We need the floor of a small heated bench unit, 3,000 a year. Datum: centre of its underside, x right, y to the rear.

The case's inside is a half circle of radius 73.8 behind, with a nose reaching 95.2 in front. Four 2.9 mm case screws come up at x, y = ±41. Three M3 screws at radius 38 (0, 120, 240°) carry a 0.6 kg heater stack. A 40 x 58 circuit board centres on (-43, 0), with M3 clinch standoffs at ±16, ±25 from there.

At the rear, the half circle gives way to a flat wall, its inner face at y = 76 and 73.5 wide at the datum's height. This wall leans forward 3° and has an opening 56 wide and 26 high. Through it show a rocker switch (cut-out 19.2 x 13, panel 0.8 to 2.5 thick) and an M12 socket, 11 across its flats. Seen from behind, they sit 11 left and 17 right of centre, 15 up. A plug pushes with 20 N. A rod must reach a reset button above the centre, and air must get in. Four glued feet hold the floor 6 above the bench. A cable is tied down at (-28, -50).

One piece of 1.2 mm galvanised steel does both jobs: a flat floor and an upturned back. It is laser cut and bent once, so it needs no mould, and the thickness suits the switch's clips.

The bend is 93°, so the back leans with the case. At 62 wide and 30 high it overlaps the case's opening by 3 mm at each side and 4 mm at the top. A 20 N push 15 mm up gives 300 N mm at the bend; over 62 x 1.2 mm that is 20 MPa, far below yield.

The outline is radius 73.4 behind and 94.9 in front, which drops freely into the case. The upturned back starts at y = 75.1, 0.9 mm short of the case's flat wall. Screw holes are 3.4 mm, and the clinch standoffs get 4.2 mm. Sixteen slots, 24 x 3 mm, let air in. A 5 mm centre hole passes the reset rod, and two small slots take a cable tie.

CAD program (CadQuery, mm):

```python
"""Base. Its underside, the datum's height, lies at z = 6 here."""

import math
import cadquery as cq

WALL = 2.5
RIM_Z = 6
NOSE_ANGLE = 55  # where the nose's arc meets the flanks
SKIN = [(76.5, 98, RIM_Z, 0), (72, 93, 44.5, 3), (70, 90.5, 49.5, 1.5), (64.5, 61.5, 57, 1)]
TAIL_Y = 78.5
TAIL_DRAFT = 3
PILLARS = [(x, y) for x in (-41, 41) for y in (-41, 41)]
CLEAR = 3.4
POSTS = [(38 * math.cos(a), 38 * math.sin(a)) for a in map(math.radians, (0, 120, 240))]
BASE_T, BASE_GAP, BASE_BEND = 1.2, 0.6, 1.2
FLOOR_Z = RIM_Z + BASE_T
BACK = cq.Plane(
    origin=(0, TAIL_Y - WALL - BASE_GAP - 0.3, RIM_Z),
    xDir=(-1, 0, 0),
    normal=(0, math.cos(math.radians(TAIL_DRAFT)), math.sin(math.radians(TAIL_DRAFT))),
)  # outer face of the upturned back: y runs up it
BACK_W, BACK_H, BEND_ANGLE = 62, 30, 90 + TAIL_DRAFT
BEND_RUN = (BASE_BEND + BASE_T) * math.tan(math.radians(BEND_ANGLE / 2))
BEND_Y = BACK.origin.y - BEND_RUN
SOCKET_AT, SWITCH_AT = (17, 15), (-11, 15)
VENTS = [(x, y) for x in range(-12, 13, 6) for y in (-68, 28)] + [(side * x, 0) for side in (-1, 1) for x in (54, 60, 66)]
TIE_AT, RESET_HOLE = (-28, -50), 5
POWER_AT = (-43, 0)
POWER_SCREWS = [(x, y) for x in (-16, 16) for y in (-25, 25)]
SWITCH_CUT_L = 19.2  # cut-out length
SWITCH_CUT_W = 13  # cut-out width


def egg(half, front):
    """The plan: a half circle behind, two flanks and a nose in front, all tangent."""
    sin, cos = math.sin(math.radians(NOSE_ANGLE)), math.cos(math.radians(NOSE_ANGLE))
    step = (front - half) / (sin + cos - 1)
    flank = half + step * sin
    x, y = (flank - step) * sin, -flank * cos
    middle = math.radians(90 - NOSE_ANGLE) / 2  # halfway along a flank
    mid_x, mid_y = half - flank + flank * math.cos(middle), -flank * math.sin(middle)
    return (
        cq.Workplane("XY", origin=(0, 0, RIM_Z))
        .moveTo(half, 0)
        .threePointArc((0, half), (-half, 0))
        .threePointArc((-mid_x, mid_y), (-x, y))
        .threePointArc((0, -front), (x, y))
        .threePointArc((mid_x, mid_y), (half, 0))
        .close()
    )


def base_floor():
    """The base's floor, up to where its bend begins."""
    half, front = SKIN[0][:2]
    inset = WALL + BASE_GAP
    tail = cq.Workplane("XY", origin=(0, BEND_Y - 20, RIM_Z)).box(BACK_W, 20, BASE_T, centered=(True, False, False))
    beyond = cq.Workplane("XY", origin=(0, BEND_Y, RIM_Z)).box(BACK_W, 20, BASE_T, centered=(True, False, False))
    return (
        egg(half - inset, front - inset)
        .extrude(BASE_T)
        .union(tail)
        .cut(beyond)
        .pushPoints(PILLARS + POSTS)
        .circle(CLEAR / 2)
        .cutBlind(BASE_T)
        .pushPoints([(POWER_AT[0] + x, POWER_AT[1] + y) for x, y in POWER_SCREWS])
        .circle(2.1)
        .cutBlind(BASE_T)
        .pushPoints([(0, 0)])
        .circle(RESET_HOLE / 2)  # a rod reaches the reset button
        .cutBlind(BASE_T)
        .pushPoints(VENTS)
        .slot2D(24, 3, 90)
        .cutBlind(BASE_T)
        .pushPoints([(TIE_AT[0] + x, TIE_AT[1]) for x in (-3, 3)])
        .slot2D(5, 2, 90)
        .cutBlind(BASE_T)
    )


def upturned_back():
    """The upturned back, from where the bend ends."""
    socket = (
        cq.Workplane(BACK)
        .moveTo(*SOCKET_AT)
        .circle(6.1)
        .extrude(-BASE_T)
        .intersect(cq.Workplane(BACK).moveTo(*SOCKET_AT).rect(13, 11.2).extrude(-BASE_T))
    )
    switch = cq.Workplane(BACK).moveTo(*SWITCH_AT).rect(SWITCH_CUT_L, SWITCH_CUT_W).extrude(-BASE_T)
    return (
        cq.Workplane(BACK)
        .moveTo(0, (BEND_RUN + BACK_H) / 2)
        .rect(BACK_W, BACK_H - BEND_RUN)
        .extrude(-BASE_T)
        .faces(">Z")
        .edges(cq.selectors.ParallelDirSelector(BACK.zDir))
        .fillet(2)
        .cut(socket)
        .cut(switch)
    )


bend = (
    cq.Workplane("XZ", origin=(0, BEND_Y, 0))
    .moveTo(0, RIM_Z + BASE_T / 2)
    .rect(BACK_W, BASE_T)
    .revolve(BEND_ANGLE, (0, FLOOR_Z + BASE_BEND), (1, FLOOR_Z + BASE_BEND))
)

result = base_floor().union(bend).union(upturned_back())
```
